A 2.4 kg battery stands on the flat floor of a rover and must stay put on slopes, over bumps and if the rover tips over. It is 130 mm wide, 177 mm long and 70 mm high, and frame beams hold it lengthwise. Two of these pieces hold it down, each over its width. M4 studs rise from the floor 80 mm to each side of the battery's centre line and take nuts from above.

A foam pad 120 × 20 × 3 mm will be stuck under the piece and should be squeezed to 2 mm. Allow for a jolt of five times the battery's weight, shared by the pair. The lab swaps batteries with hand tools. Two a year are needed.

Five times 2.4 kg is 118 N, so each strap holds 59 N. Spread by the pad over a 132 mm span, that bends the top with about 1 N m. A strip 24 mm wide and 1.5 mm thick has 9 mm³ of section, which gives 108 MPa. 5052-H32 yields near 190 MPa, and it folds without cracking.

The strap is laser-cut flat and folded into a hat with four bends, each with an inside radius equal to the thickness. Inside it is 132 mm wide, 1 mm clear of the battery on each side, and 72 mm high. With the feet flat on the floor, that height leaves the pad exactly its 2 mm, so the nuts can be tightened fully without crushing the battery.

Each foot reaches 23 mm out from the upright. Its 4.8 mm hole gives the M4 stud some play for folding errors.

The part in build123d (millimetres):

```python
"""Battery strap."""

from build123d import *

BATTERY = (130, 177, 70)
STRAP_T = 1.5
STRAP_W = 24
STRAP_FOOT = 24
STRAP_STUD = 80
PAD_SQUEEZED = 2
STRAP_HOLE = 4.8

half, top = BATTERY[0] / 2 + 1 + STRAP_T / 2, BATTERY[2] + PAD_SQUEEZED + STRAP_T / 2
with BuildPart() as strap:
    with BuildSketch(Plane.XZ):
        with BuildLine() as middle:
            FilletPolyline((-half - STRAP_FOOT, STRAP_T / 2), (-half, STRAP_T / 2), (-half, top), (half, top), (half, STRAP_T / 2), (half + STRAP_FOOT, STRAP_T / 2), radius=1.5 * STRAP_T)
        trace(middle.line, line_width=STRAP_T)
    extrude(amount=STRAP_W / 2, both=True)
    with GridLocations(2 * STRAP_STUD, 0, 2, 1):
        Hole(STRAP_HOLE / 2)

result = strap.part
```
